The three front toes of a dinosaur exhibit stand on a painted steel deck, and this part is their visible surface over a foam core. From the foot's centre the toes point 40 degrees to one side, 6 and 44 to the other, and reach 290, 345 and 385 mm. Each carries a hard claw 57 mm wide, rooted 91 mm above the deck and 35 mm short of the toe's reach, which is slid in from the front and glued after this part is finished. Behind, the leg's own skin ends 4 mm away. Rain can blow in, and fitters may tread on the toes. Six are needed a year.

Silicone takes wet and the odd boot, and copies fine detail. It is cast onto the foam core inside a mould, so it needs no glue and follows every hollow between the toes.

The skin is 5 mm thick over the edges of the core's flat facets and about 8 mm over their middles. Wrinkles up to 5 mm high cross the tops of the toes every 50 mm and fade out towards both ends. A random relief of up to 1 mm stands for scales. The wrinkles face upwards, the way the mould opens.

There is no skin where the toes meet the deck, so they sit flat and can be glued down. At each claw the skin is left open upwards and forwards over a width of 59 mm. That gives 1 mm beside the claw, which slides in from the front. The rear edge is cut with the leg's finished surface, wrinkles and scales included, set out by 4 mm, which leaves the seam for filling. The gap is about 4 mm, and about 3 mm near the top of the longest toe, where the leg slopes back. A plainer leg shape, with flat facets nearly 70 mm wide, would leave 4 mm only at their edges and nothing between them, where the leg's scales would stand about 1 mm into the toes and, near the top of the longest toe, its wrinkles about 3 mm. The core's designer is asked to cut the core with the same surface, 4 mm out, or the foam would touch the leg.

The part in build123d (millimetres):

```python
"""Toes skin."""

import math
import random
from functools import cache
from itertools import accumulate
from typing import NamedTuple
from build123d import *
from build123d import SkipClean

SKIN = 5


class Form(NamedTuple):
    """A body lofted through rows (ax, az, bx, bz, left, right, widest, na, nb): each section stands on the line a to b, bulges to
    its left and right, is widest at that share of the line, and is as full at a and at b as na and nb say (2 is an ellipse)."""

    rows: tuple
    grid: tuple  # foam facets along the body and round half of it; the skin has twice as many each way
    domes: tuple = (0, 0)  # how deep each end is rounded; 0 leaves it open
    swells: tuple = ()  # (radius, height, point, point, ...) on both sides: muscles and ridges, or hollows
    folds: tuple = ()  # (first, last, pitch, height, lean): wrinkles, in mm along the body; lean -1 keeps them to side a, 1 to b
    scales: float = 0


def upright(*rows):
    """Rows from (x, bottom, top, half width, widest, n below, n above)."""
    return tuple((x, z0, x, z1, half, half, *rest) for x, z0, z1, half, *rest in rows)


def along(*rows, n=2.0):
    """Rows from (x, z, direction of the section, half length, left, right)."""
    ways = [(half * math.cos(math.radians(angle)), half * math.sin(math.radians(angle))) for _, _, angle, half, *_ in rows]
    return tuple((x - dx, z - dz, x + dx, z + dz, left, right, 0.5, n, n) for (x, z, _, _, left, right), (dx, dz) in zip(rows, ways))


def digit(*joints, thick=1.0):
    """Rows for a finger, toe, claw or tooth from (x, z, radius), each square to the line through them."""
    near = [(joints[max(k - 1, 0)], joints[min(k + 1, len(joints) - 1)]) for k in range(len(joints))]
    return along(*((x, z, math.degrees(math.atan2(b[1] - a[1], b[0] - a[0])) + 90, r, r * thick, r * thick) for (x, z, r), (a, b) in zip(joints, near)))


SKULL = Form(upright(
    (-90, -70, 455, 215, 0.3, 2.6, 2.2), (20, -90, 470, 258, 0.25, 3, 2.1), (150, -60, 432, 272, 0.25, 3.4, 2.2), (270, -50, 388, 262, 0.28, 3.6, 2.0),
    (370, -50, 348, 205, 0.28, 3.6, 1.9), (450, -110, 292, 156, 0.3, 3.6, 2.1), (560, -190, 205, 144, 0.28, 3.6, 2.0), (680, -235, 138, 140, 0.29, 3.6, 1.9),
    (770, -220, 114, 116, 0.36, 3.4, 2.0), (830, -205, 110, 101, 0.42, 3.2, 2.2), (900, -205, 90, 104, 0.42, 3.0, 2.2)), (42, 20), (100, 90), (
    (27, 50, (350, 112, 275), (320, 120, 345), (245, 140, 362), (150, 190, 320)),  # brow
    (46, -26, (285, 190, 258), (245, 205, 258)),  # eye socket
    (22, 18, (365, 130, 240), (345, 180, 170), (270, 235, 150), (170, 240, 220)),  # its lower rim
    (22, 22, (385, 72, 322), (470, 60, 262), (620, 42, 158)),  # crests down the snout
    (46, -10, (330, 0, 368), (560, 0, 205)),
    (46, 26, (345, 225, 75), (260, 265, 80)),  # cheek boss
    (45, -16, (480, 135, 120), (600, 120, 50)),  # hollow before the eye
    (17, -20, (705, 62, 98), (680, 66, 108)),  # nostril
    (26, 9, (715, 85, 62), (650, 90, 98)),
    (30, 12, (440, 160, 20), (560, 145, -70), (700, 135, -120)),  # upper lip
    (50, -16, (110, 235, 220), (40, 240, 200)),  # hollow of the temple
    (80, 22, (-60, 0, 460), (20, 0, 470))), (), 1.6)  # crown
LEG_FORM = Form(along(
    (12, 0, 0, 172, 150, 150), (10, 70, 0, 178, 160, 160), (-28, 200, 8, 164, 138, 138), (-136, 325, 10, 122, 114, 114), (-192, 470, 2, 110, 100, 100),
    (-200, 690, 0, 122, 114, 114), (-160, 910, 0, 184, 160, 160), (-155, 1130, 0, 250, 200, 200), (-155, 1330, 0, 270, 215, 215), n=2.4), (36, 10), (0, 60), (),
    ((130, 800, 56, 6, 0),), 1.2)
TOES = ((40, 290), (-6, 345), (-44, 385))  # heading and reach of each
TOE_CLAW_RISE = 91
TOE_WEB, TOE_WEB_PLACE = Form(digit((-80, 30, 36), (0, 24, 36), (80, 30, 36)), (5, 4), (15, 15)), Rot(0, 0, 17) * Pos(205, 0, 0) * Rot(0, 0, 90)


def toe(reach):
    return Form(digit((10, 215, 62), (reach - 200, 142, 66), (reach - 115, 84, 66), (reach - 50, 52, 68), thick=1.0), (12, 5), (40, 55), (), ((110, reach - 30, 50, 5, 1),), 1)


TOE_CLAW = Form(digit((-20, 0, 38), (30, 0, 38), (80, -17, 28), (122, -44, 15), (153, -76, 3), thick=0.75), (10, 6), (0, 3))


def between(points, x):
    """The height of a polyline at x."""
    (x0, z0), (x1, z1) = next((pair for pair in zip(points, points[1:]) if x <= pair[1][0]), points[-2:])
    return z0 + (z1 - z0) * (x - x0) / (x1 - x0)


def middle(row):
    return row[0] + (row[2] - row[0]) * row[6], row[1] + (row[3] - row[1]) * row[6]


def shrunk(rows, inset):
    """The rows of the body that lies so much further in."""
    out = []
    for k, row in enumerate(rows):
        before, after = rows[max(k - 1, 0)], rows[min(k + 1, len(rows) - 1)]
        run, span = math.dist(middle(before), middle(after)), math.dist(row[:2], row[2:4])
        ux, uz = (row[2] - row[0]) / span, (row[3] - row[1]) / span
        rises = [(after[i] - before[i]) * ux + (after[i + 1] - before[i + 1]) * uz for i in (0, 2)] + [after[i] - before[i] for i in (4, 5)]
        a, b, left, right = (inset * min(math.hypot(1, rise / run), 1.6) for rise in rises)
        out.append((row[0] + a * ux, row[1] + a * uz, row[2] - b * ux, row[3] - b * uz, row[4] - left, row[5] - right, *row[6:]))
    return out


def closed(rows, domes, inset):
    """The rows with a dome added at each end that has one."""
    for depth in domes:
        rows = rows[::-1]
        if depth:
            last, (x, z) = rows[-1], middle(rows[-1])
            span = math.dist(last[:2], last[2:4])
            dx, dz = (last[3] - last[1]) / span, (last[0] - last[2]) / span
            way = math.copysign(depth - inset, (x - middle(rows[-2])[0]) * dx + (z - middle(rows[-2])[1]) * dz)
            for angle in map(math.radians, (30, 60, 90)):
                f, out = round(math.cos(angle), 9), way * math.sin(angle)
                rows = rows + [(*(c + (v - c) * f + d * out for v, c, d in zip(last, (x, z, x, z), (dx, dz, dx, dz))), last[4] * f, last[5] * f, *last[6:])]
    return rows


def stations(form, inset, count, span=None):
    """(distance along the body, row) at even steps, on curves that pass through the rows and never overshoot them."""
    outer, rows = closed(list(form.rows), form.domes, 0), closed(shrunk(form.rows, inset), form.domes, inset)
    steps = [(math.dist(a[:2], b[:2]) + math.dist(a[2:4], b[2:4]) + math.dist((*middle(a), a[4]), (*middle(b), b[4]))) / 3 for a, b in zip(outer, outer[1:])]
    runs = [0, *accumulate(steps)]
    rates = [[(v - u) / h for u, v in zip(a, b)] for a, b, h in zip(rows, rows[1:], steps)]
    slopes = [rates[0], *([2 * p * q / (p + q) if p * q > 0 else 0 for p, q in zip(a, b)] for a, b in zip(rates, rates[1:])), rates[-1]]
    first, last = (between([(row[0], run) for row, run in zip(rows, runs)], x) if x is not None else runs[-1] for x in span) if span else (0, runs[-1])
    out = []
    for i in range(count + 1):
        run = first + (last - first) * i / count
        k = min(sum(run >= r for r in runs[1:]), len(steps) - 1)
        t, h = (run - runs[k]) / steps[k], steps[k]
        row = [(1 + 2 * t) * (1 - t) ** 2 * a + t * (1 - t) ** 2 * h * p + t * t * (3 - 2 * t) * b + t * t * (t - 1) * h * q
               for a, b, p, q in zip(rows[k], rows[k + 1], slopes[k], slopes[k + 1])]
        if span and i in (0, count) and span[i > 0] is not None:
            row[0] = row[2] = span[i > 0]
        out.append((run, row))
    return out


def swelling(point, swells):
    total, (x, y, z) = 0, (point[0], abs(point[1]), point[2])
    for radius, height, *line in swells:
        nearest = math.inf
        for a, b in zip(line, line[1:]):
            way = [v - u for u, v in zip(a, b)]
            t = min(max(sum((p - u) * w for p, u, w in zip((x, y, z), a, way)) / sum(w * w for w in way), 0), 1)
            nearest = min(nearest, math.dist((x, y, z), [u + t * w for u, w in zip(a, way)]))
        total += height * math.exp(-(nearest / radius) ** 2)
    return total


def outline(row, side, count):
    """Points and outward normals round one side of a section, from a to b."""
    span, (x, z), wide = math.dist(row[:2], row[2:4]), middle(row), row[4 if side > 0 else 5]
    if span < 1e-3:
        return [((x, 0, z), (0, 0, 0))] * (count + 1)
    ux, uz, out = (row[2] - row[0]) / span, (row[3] - row[1]) / span, []
    for j in range(count + 1):
        c, s = -math.cos(math.pi * j / count), round(math.sin(math.pi * j / count), 9)
        n, high = (row[7], span * row[6]) if c < 0 else (row[8], span * (1 - row[6]))
        size = (abs(c) ** n + s ** n) ** (-1 / n)
        up, across = math.copysign(abs(c) ** (n - 1), c) / high, s ** (n - 1) / wide
        length = math.hypot(up, across)
        out.append(((x + ux * high * c * size, side * wide * s * size, z + uz * high * c * size), (ux * up / length, side * across / length, uz * up / length)))
    return out


def surface(form, side, inset=0, fine=False, span=None, grid=None):
    """One side of the form as rows of points. The fine surface is the skin's, with its wrinkles and scales."""
    count, around = grid or (n * (1 + fine) for n in form.grid)
    lines, chance = [], random.Random(1)
    for i, ((run, row), (_, outer)) in enumerate(zip(stations(form, inset, count, span), stations(form, 0, count, span))):
        line = []
        for j, ((point, _), (on_skin, normal)) in enumerate(zip(outline(row, side, around), outline(outer, side, around))):
            lift = swelling(on_skin, form.swells)
            if fine:
                lift += form.scales * chance.random() * (0 < i < count and 0 < j < around)
                for first, last, pitch, height, lean in form.folds:
                    if first < run < last:
                        share = math.sin(math.pi * (run - first) / (last - first)) ** 0.5 * (1 - lean * math.cos(math.pi * j / around)) / (1 + abs(lean))
                        lift += height * share * math.sin(math.pi * run / pitch + 0.6 * math.sin(5 * j / around + run / 90)) ** 2
            line.append(tuple(round(p + lift * n, 4) for p, n in zip(point, normal)))
        lines.append(line)
    return lines


def eased(lines, form, side, inset):
    """The foam's points, drawn in where its larger facets would bridge a crease of the skin."""
    close, out = surface(form, side, inset, grid=tuple(2 * n for n in form.grid)), [list(line) for line in lines]
    for i in range(1, len(lines) - 1):
        for j in range(1, len(lines[0]) - 1):
            here = Vector(lines[i][j])
            normal = (Vector(lines[i][j + 1]) - Vector(lines[i][j - 1])).cross(Vector(lines[i + 1][j]) - Vector(lines[i - 1][j])).normalized() * side
            bridge = max(((here + Vector(lines[i + a][j + b])) / 2 - Vector(close[2 * i + a][2 * j + b])).dot(normal) for a in (-1, 0, 1) for b in (-1, 0, 1))
            out[i][j] = tuple(round(v, 4) for v in here - normal * bridge)
    return out


def facets(form, side=0, inset=0, fine=False, span=None, grid=None, past=0):
    """The faces of the whole form, or of one side of it with a flat back that lies so far past the middle."""
    if side:
        rings = surface(form, side, inset, fine, span, grid)
        rings = [[(r[0][0], -side * past, r[0][2]), *r, (r[-1][0], -side * past, r[-1][2])] for r in rings] if past else rings
        flats = [[r[0] for r in rings] + [r[-1] for r in rings[::-1]]]
        bands = [rings]
    else:
        bands = [surface(form, s, inset, fine, span, grid) for s in (1, -1)]
        if form is SKULL and inset == SKIN:
            bands = [eased(band, form, s, inset) for band, s in zip(bands, (1, -1))]
        rings, flats = [a + b[::-1] for a, b in zip(*bands)], []
    faces = [corners for band in bands for a, b in zip(band, band[1:]) for j in range(len(a) - 1) for corners in ((a[j], a[j + 1], b[j + 1]), (a[j], b[j + 1], b[j]))]
    return [corners for corners in (list(dict.fromkeys(face)) for face in faces + flats + [rings[0], rings[-1]]) if len(corners) > 2]


@cache
def sculpt(form, side=0, inset=0, fine=False, span=None, grid=None, past=0):
    """The form as a solid. It is lofted in flat facets of a scale's size, which the mould maker's machine can take"""
    if side < 0 and all(row[4] == row[5] for row in form.rows):
        return sculpt(form, 1, inset, fine, span, grid, past).mirror(Plane.XZ)
    return Solid(Shell([Face(Wire.make_polygon(corners)) for corners in facets(form, side, inset, fine, span, grid, past)]))


TOE_CLAW_PLACES = [Rot(0, 0, heading) * Pos(reach - 35, 0, TOE_CLAW_RISE) for heading, reach in TOES]


def block(low, high):
    return Solid.make_box(*(b - a for a, b in zip(low, high)), Plane(low))


class Hide(NamedTuple):
    """A piece of the body: moulded foam, and the silicone skin that is cast onto it."""

    forms: tuple  # (form, place), merged
    side: int = 0  # 1 the left half, -1 the right half, 0 whole
    span: tuple = None  # x of its open ends
    cuts: tuple = ()  # sockets and eye holes, formed from outside
    openings: tuple = ()  # mouths and faces that meet other hides, formed from inside
    rooms: tuple = ()  # hollows and beds for the frame, in the foam alone
    bare: tuple = ()  # where cloth laps onto the foam, and the skin is left off


def carved(solid, *tools):
    """The solid less the tools, without the crumbs that they may leave."""
    with SkipClean():
        return Part([max(solid.cut(*tools).solids(), key=lambda piece: len(piece.faces()))])


@cache
def lofted(hide, inset=0, fine=False):
    """The hide's forms as one solid: the skin's outside, or the foam's."""
    first, *others = (sculpt(form, hide.side if place.position.Y == 0 else 0, inset, fine, hide.span, None, 0).moved(place) for form, place in hide.forms)
    with SkipClean():
        return first.fuse(*others) if others else first


SEAM = 4  # between hides that meet; filled with silicone and painted over


@cache
def toes():
    claws = (seat.moved(place) for place in TOE_CLAW_PLACES for seat in (sculpt(TOE_CLAW), block((-21, -29.5, -3), (100, 29.5, 100))))  # open seats
    foot = sculpt(LEG_FORM, 0, -SEAM, True)  # the leg's finished surface, set out by the seam
    return Hide((*((toe(reach), Rot(0, 0, heading)) for heading, reach in TOES), (TOE_WEB, TOE_WEB_PLACE)), 0, None, tuple(claws), (block((-400, -600, -200), (700, 600, 0)), foot))


hide = toes()

result = carved(lofted(hide, 0, True), lofted(hide, SKIN, False), *hide.cuts, *hide.openings, *hide.bare)
```
